Behind a quadcopter's nose camera, this half of the housing closes the back and turns with it by hand, from level to straight down. With the tilt axis and centre plane as datum (x across, y rearward, z up, in mm), the front half meets it at y 0 and has 1.5 mm locating holes, 2.6 deep, at (5.9, 3.7) and (−5.9, −3.7) in x and z. Fixed 3 mm pins enter along the axis from both sides to x ±6.6, between cheeks at x ±10.55; the one at +x carries an O-ring of 1 mm cord at x 8.6 for friction, and the one at −x a fin 1 mm thick, centred on z 0, running from the cheek in to x −8.85 and reaching to y 3.8, that must stop the housing when level. A flex 7.8 wide leaves rearward, a fixed bridge crosses at y 8.5, and 200,000 are needed a year.

Splitting the housing on the tilt axis lets the two halves close round the fixed pins, so no pin has to be sprung in. ABS glues well and moulds to a 1 mm wall, and every feature here opens toward the split or the rear. Solid drums would be 3.3 mm thick, and full corners behind the pegs over 4 mm, so both would sink and cool slowly. A slot 1 mm wide at its mouth therefore cores each drum from the rear, with 1 mm left round bore, groove and recess, and along the split, where the glued face stays whole. Each peg stands on a rib 1.6 mm thick, which leaves 0.1 mm on either side of its root. The thickest walls are now about 1.7 mm, at the ribs' feet and behind the recess; a faint sink may still show over the ribs, on the back.

The back is rounded to 7.2 mm from the axis and clears the bridge by 1.3 mm as it turns. Drums of 5.8 mm radius reach to x ±10.3, 0.25 mm short of the cheeks.

The pin bore is 3.2 mm. Its groove for the O-ring is 4.6 mm across, which squeezes the cord from 1.0 to 0.8 mm and gives the friction. At −x a recess receives the fin, and its upper face is the stop at level.

Two 1.4 mm pegs, 2.2 mm long, align the halves for gluing. The flex leaves by a slot of 9 × 2.4 mm.

The model, in OpenSCAD:

```openscad
// Camera back.

$fn = 96;

DRAFT = 0.7;  // upright walls lean
LEAN = tan(DRAFT);
PLAY = 0.2;
HEAD_HALF = 8.3;
HEAD_R = 7.2;
HEAD_WALL = 1;
DRUM_R = 5.8;
DRUM_X = 10.3;
DRUM_SLOT = 1;  // width at its mouth
PIN_D = 3;
FIN_R = 3.8;
FIN_T = 1;
RING_CORD = 1;
RING_X = 8.6;
RING_SQUEEZE = 0.2;
HEAD_PEGS = [[5.9, 3.7], [-5.9, -3.7]];
PEG_D = 1.4;
PEG_RIB = 1.6;
PEG_L = 2.2;
PEG_CHAMFER = 0.2;
FLEX_SLOT = [9, 2.4];
eps = 0.01;


module slab(x0, x1, y0, y1, z0, z1)
    translate([x0, y0, z0]) cube([x1 - x0, y1 - y0, z1 - z0]);


// A cylinder along the x axis
module rod(x0, x1, d)
    translate([x0, 0, 0]) rotate([0, 90, 0]) cylinder(h = x1 - x0, d = d);


// A whole outline from its half at +x.
function mirrored(half) =
    concat(half, [for (k = [len(half) - 1:-1:0]) [-half[k][0], half[k][1]]]);


// Limits the housing to +-half in x, with draft from the split and a bevel at its far corners.
module tapered(half, bevel = 0, below = 0) {
    plan = bevel > 0
        ? [[half, -below], [half - 8 * LEAN, 5.2], [half - 8 * LEAN - 2 * bevel, 8]]
        : [[half, -below], [half - 12 * LEAN, 8]];
    linear_extrude(24, center = true) polygon(mirrored(plan));
}


module head_block(wall)
    rod(-HEAD_HALF - 1, HEAD_HALF + 1, 2 * (HEAD_R - wall));


// A rib from the end wall backs each peg
module rib() {
    x = HEAD_PEGS[0][0];
    z = HEAD_PEGS[0][1];
    near = PEG_RIB / 2;
    far = PEG_RIB / 2 + 7 * LEAN;
    intersection() {
        linear_extrude(HEAD_R)
            polygon([[x - near, 0], [HEAD_HALF - 1, 0], [HEAD_HALF - 1, 7], [x - far, 7]]);
        rotate([90, 0, 90]) linear_extrude(HEAD_HALF)
            polygon([[0, z - near], [7, z - far], [7, z + far], [0, z + near]]);
        head_block(HEAD_WALL / 2);
    }
}


module head_half() {
    difference() {
        union() {
            difference() {
                union() {
                    intersection() {
                        head_block(0);
                        tapered(HEAD_HALF, 0.6);
                    }
                    intersection() {
                        rod(-DRUM_X - 1, DRUM_X + 1, 2 * DRUM_R);
                        tapered(DRUM_X);
                    }
                }
                intersection() {
                    head_block(HEAD_WALL);
                    tapered(HEAD_HALF - 1.3, 0.6, eps);
                }
            }
            for (turn = [0, 180]) rotate([0, turn, 0]) rib();
        }
        rod(-12, 12, PIN_D + PLAY);
        // Groove of the friction ring, and the sector in which the fixed pin's fin travels between its stops
        rod(RING_X - 0.65, RING_X + 0.65, PIN_D + 2 * (RING_CORD - RING_SQUEEZE));
        intersection() {
            rod(-12, -RING_X, 2 * FIN_R + 0.5);
            slab(-13, 0, -FIN_T / 2, 8, -8, FIN_T / 2);
        }
    }
}


module peg() {
    r = PEG_D / 2;
    rotate([90, 0, 0]) rotate_extrude()
        polygon([[0, -eps], [r, -eps], [r, PEG_L - PEG_CHAMFER], [r - PEG_CHAMFER, PEG_L], [0, PEG_L]]);
}


// They core the drums from the rear, and leave a wall round bore, groove and recess, and along the split.
module drum_slots() {
    near = HEAD_HALF;
    far = HEAD_HALF + DRUM_SLOT;
    floor_y = HEAD_WALL;
    mouth = DRUM_R + 0.2;
    draft = (mouth - floor_y) * LEAN;
    difference() {
        for (side = [0, 1]) mirror([side, 0, 0])
            linear_extrude(16, center = true)
                polygon([[near + draft, floor_y], [far - draft, floor_y], [far, mouth], [near, mouth]]);
        rod(-12, 0, PIN_D + PLAY + 2 * HEAD_WALL);
        rod(0, 12, PIN_D + 2 * (RING_CORD - RING_SQUEEZE) + 2 * HEAD_WALL);
        intersection() {
            rod(-12, 0, 2 * FIN_R + 0.5 + 2 * HEAD_WALL);
            slab(-13, 0, -1, 8, -8, FIN_T / 2 + HEAD_WALL);
        }
    }
}


difference() {
    union() {
        head_half();
        for (p = HEAD_PEGS) translate([p[0], 0, p[1]]) peg();
    }
    slab(-FLEX_SLOT[0] / 2, FLEX_SLOT[0] / 2, 4, 9, -FLEX_SLOT[1] / 2, FLEX_SLOT[1] / 2);
    drum_slots();
}
```
